The catch that locks a drone's folding leg turns on two of these, one from each side on a common axis. With four legs to a drone and 100 drones a year that makes 800.

The leg's knuckle is 22 mm wide, with a 4.00 mm hole straight across it and an 8.4 mm slot in the middle. The catch sits in the slot: 8 mm wide, aluminium, with a 4.05 mm bore. It swings 11° under a finger each time the leg is folded. A push on the foot loads the catch with 210 N, half on each of your parts. They must not work inward or fall out, and grit and rain get in.

Brass runs well against the aluminium catch, doesn't rust and turns quickly, so this is a bar-lathe part in C360. Where rain stands between them, though, brass corrodes the catch's bare aluminium, so the catch's bore needs a film of waterproof grease before the studs go in. Keep it off the knuckle's hole, which takes the adhesive.

The shank is 3.97 mm across, which leaves 0.03 mm for adhesive in the knuckle and lets the catch turn freely. From the knuckle's side it reaches 10.5 mm in. Two studs therefore stop 1 mm apart at the middle, and each supports 3.2 mm of the catch's width, up to its chamfer. They can't meet and hold each other off their seats.

A head, 7.5 mm across and 1 mm thick, sets the depth and keeps the stud from moving inward; the adhesive keeps it from coming out. Each takes 105 N in shear over 12.4 mm², about 8 MPa. A 0.3 mm chamfer on the end helps it find the catch's bore.

The model, in CadQuery:

```python
"""Catch stud."""

import cadquery as cq

BOND_GAP = 0.03
STUD_D, STUD_HEAD_D, STUD_HEAD, STUD_LENGTH = 4, 7.5, 1, 10.5

STUD_R = (STUD_D - BOND_GAP) / 2

result = (
    cq.Workplane("XY")
    .circle(STUD_R)
    .extrude(-STUD_LENGTH)
    .faces("<Z")
    .chamfer(0.3)
    .union(cq.Workplane("XY").circle(STUD_HEAD_D / 2).extrude(STUD_HEAD))
)
```
